- Floor of a 135 mm racing quadcopter. It ties four arms, the boards, a cage and the camera together.
- Datum: centre of the board stack, nose towards -x, sizes in mm.
- M2 screws from below at (±10, ±10). They also position the arms.
- M3 broaching nuts at (±15.2, ±16.5), entered from above: seat 4.22 to 4.30, flange 5.56. They pull the arms up against the underside.
- M3 posts at (-47.5, ±9) and (38.8, ±6.4), and an optional one at (-19.5, 0).
- M2 accessory screws at (-20, ±10.2) and (21.5, ±8.2).
- Camera supports: tabs 3.6 x 1.5 at x = -38.9 and -28.9, y = ±10.3, held without play.
- Stay 1 mm outside 76.2 mm propeller circles centred on (±43.4, ±51.7).
- Crash load: 100 N upwards at one motor, 45 mm beyond its nut.
- At most 8 g. 2,000 a year.

Mass and stiffness decide the material: 2 mm carbon fibre epoxy sheet, drilled, reamed and routed, at about 7 g.

The plan follows the fixed points. A narrow body about 98 mm long carries the posts and camera, and four lobes reach out to the nuts. Each lobe leaves about 4.6 mm from the nut's centre to the edge. The seats are 4.25 mm and have no lead-in, so that the nut's flange bears on a full face.

The M2 holes at the stack are 2.05 mm, because these screws position the arms. Their lead-ins are underneath, where the screws enter. Posts get 3.2 mm clearance holes.

The camera slots are 4.6 x 1.6 mm with half-round ends, which a small cutter leaves anyway. The corners of a 3.6 x 1.5 mm tab bite about 0.01 mm into those ends, and that removes the play. The propeller circle passes close by, so the strip outside the slots is only about 1 mm wide at the front pair and 1.5 mm at the rear pair.

Windows along the middle and four 4.7 mm vents under the boards take out mass.

CAD program (build123d, mm):

```python
"""Main plate."""

import math
from build123d import *

UP = (0, 0, 1)
HEAD_DOWN = (180, 0, 0)
MAIN_T = 2
CAMERA_T = 1.5
M2_HOLE = 2.2
M3_HOLE = 3.2
M2_CLOSE = 2.05
LEAD_IN = 0.3
PRESS_NUT_SEAT = 4.25  # reamed H7; the KFS2-M3 takes 4.22 to 4.30
WHEELBASE = 135
MOTOR_BEARING = 50  # degrees from the frame's long axis
STACK_PITCH = 20  # 20 x 20 mm M2 flight controller pattern
STACK = STACK_PITCH / 2
MOTOR_X = WHEELBASE / 2 * math.cos(math.radians(MOTOR_BEARING))
MOTOR_Y = WHEELBASE / 2 * math.sin(math.radians(MOTOR_BEARING))
ARM_ANGLE = math.degrees(math.atan2(MOTOR_Y - STACK, MOTOR_X - STACK))
CLAMP_PITCH = 8.3  # stack screw to arm screw
QUARTERS = [(-1, -1), (-1, 1), (1, 1), (1, -1)]  # front left, front right, rear right, rear left
FRONT_X, FRONT_Y = -47.5, 9
REAR_X, REAR_Y = 38.8, 6.4
CAMERA_GAP = 19.1  # 19 mm micro camera; its side screws spring the plates onto it
CAMERA_X = -33.9  # middle of the camera plates
CAMERA_Y = (CAMERA_GAP + CAMERA_T) / 2
TAB_PITCH = 10
SLOT_L, SLOT_W = 4.6, CAMERA_T + 0.1
SPARE_POST_X = -19.5  # M3 hole for a fifth standoff
FRONT_BAY_X, FRONT_BAY_Y = -20, 10.2  # M2 holes for accessories
REAR_BAY_X, REAR_BAY_Y = 21.5, 8.2


def on_arm(along, across=0, quarter=(1, 1)):
    """Where a point of an arm, measured from its stack screw, lies in the frame."""
    c, s = math.cos(math.radians(ARM_ANGLE)), math.sin(math.radians(ARM_ANGLE))
    return quarter[0] * (STACK + along * c - across * s), quarter[1] * (STACK + along * s + across * c)


def lobe(corners):
    """Corners measured along and across the rear right arm, in the frame's coordinates."""
    return [(*on_arm(along, across), r) for along, across, r in corners]


def flipped(corners):
    """The same corners on the other side of the x axis, in reverse order."""
    return [(x, -y, r) for x, y, r in reversed(corners) if y]


def turned_round(corners):
    """The same corners on the other side of the y axis, in reverse order."""
    return [(-x, y, r) for x, y, r in reversed(corners) if x]


def kite(front, shoulder, rear, half_width, r=0.8):
    """Half of a four-cornered window on the x axis."""
    return [(front, 0, r), (shoulder, half_width, r), (rear, 0, r)]


STACK_SCREWS = [on_arm(0, 0, q) for q in QUARTERS]
ARM_SCREWS = [on_arm(CLAMP_PITCH, 0, q) for q in QUARTERS]
STANDOFFS = [(x, side * y) for x, y in ((FRONT_X, FRONT_Y), (REAR_X, REAR_Y)) for side in (-1, 1)]
TAB_SLOTS = [(CAMERA_X + sx * TAB_PITCH / 2, sy * CAMERA_Y) for sx, sy in QUARTERS]
BAY_HOLES = [(x, side * y) for x, y in ((FRONT_BAY_X, FRONT_BAY_Y), (REAR_BAY_X, REAR_BAY_Y)) for side in (-1, 1)]
MAIN_LOBE = [(12.4, 4.6, 2), (13, 0, 15), (12.4, -4.6, 2)]
MAIN_NOSE = [(-55, 0, 2), (-52.3, 4.6, 1), (-53, 5.6, 0.7), (-50.4, 11.6, 1.5), (-23, 12.9, 5), (-19.2, 13.7, 0.9)]
MAIN_WAIST = [(5.6, 13, 9)]
MAIN_TAIL = [(19.4, 12.6, 1.5), (22.2, 11.3, 2), (23.5, 10.2, 3), (41, 9.1, 3), (44, 5.8, 1.2), (38.2, 2.6, 2.5)]
MAIN_OUTLINE = MAIN_NOSE + turned_round(MAIN_WAIST + lobe(MAIN_LOBE)) + MAIN_WAIST + lobe(MAIN_LOBE) + MAIN_TAIL
MAIN_WINDOWS = {
    "front chevron": [(-49.2, 0, 0.8), (-44.6, 4.2, 1), (-35.5, 5.7, 0.6), (-41.6, 0, 0.5)],
    "front kite": kite(-36.4, -32.8, -25.4, 3.6),
    "middle kite": kite(11.7, 15.1, 23.3, 3.9),
    "rear kite": kite(24.7, 28.6, 37.2, 4.2),
}
VENT_D, VENT_PITCH = 4.7, 10


def profile(corners):
    """The sketch inside a ring of corners, each rounded to its own radius."""
    with BuildSketch(mode=Mode.PRIVATE) as sketch:
        with BuildLine():
            FilletPolyline([(x, y) for x, y, _ in corners], radius=[r for _, _, r in corners], close=True)
        make_face()
    return sketch.sketch


def symmetric(half):
    """The sketch of an outline that is mirrored about the x axis."""
    return profile(half + flipped(half))


def cage_features():
    """The holes and tab slots that the main and the top plate have in line."""
    with BuildSketch(mode=Mode.PRIVATE) as cuts:
        with Locations(*STANDOFFS, (SPARE_POST_X, 0)):
            Circle(M3_HOLE / 2)
        with Locations(*BAY_HOLES):
            Circle(M2_HOLE / 2)
        with Locations(*TAB_SLOTS):
            SlotOverall(SLOT_L, SLOT_W)
    return cuts.sketch


def underneath(*points):
    """Places on a plate's underside, for holes that are entered from below."""
    return Locations(*[Location((x, y, 0), HEAD_DOWN) for x, y in points])


with BuildPart() as plate:
    extrude(symmetric(MAIN_OUTLINE), MAIN_T, dir=UP)
    for window in MAIN_WINDOWS.values():
        extrude(symmetric(window), MAIN_T, dir=UP, mode=Mode.SUBTRACT)
    extrude(cage_features(), MAIN_T, mode=Mode.SUBTRACT)
    Hole(M3_HOLE / 2)
    with GridLocations(VENT_PITCH, VENT_PITCH, 2, 2):
        Hole(VENT_D / 2)
    with underneath(*STACK_SCREWS):
        CounterSinkHole(M2_CLOSE / 2, M2_CLOSE / 2 + LEAD_IN, counter_sink_angle=90)
    # The lead-in is on the nut, so that its flange bears on a full face
    with Locations(*ARM_SCREWS):
        Hole(PRESS_NUT_SEAT / 2)

result = plate.part
```
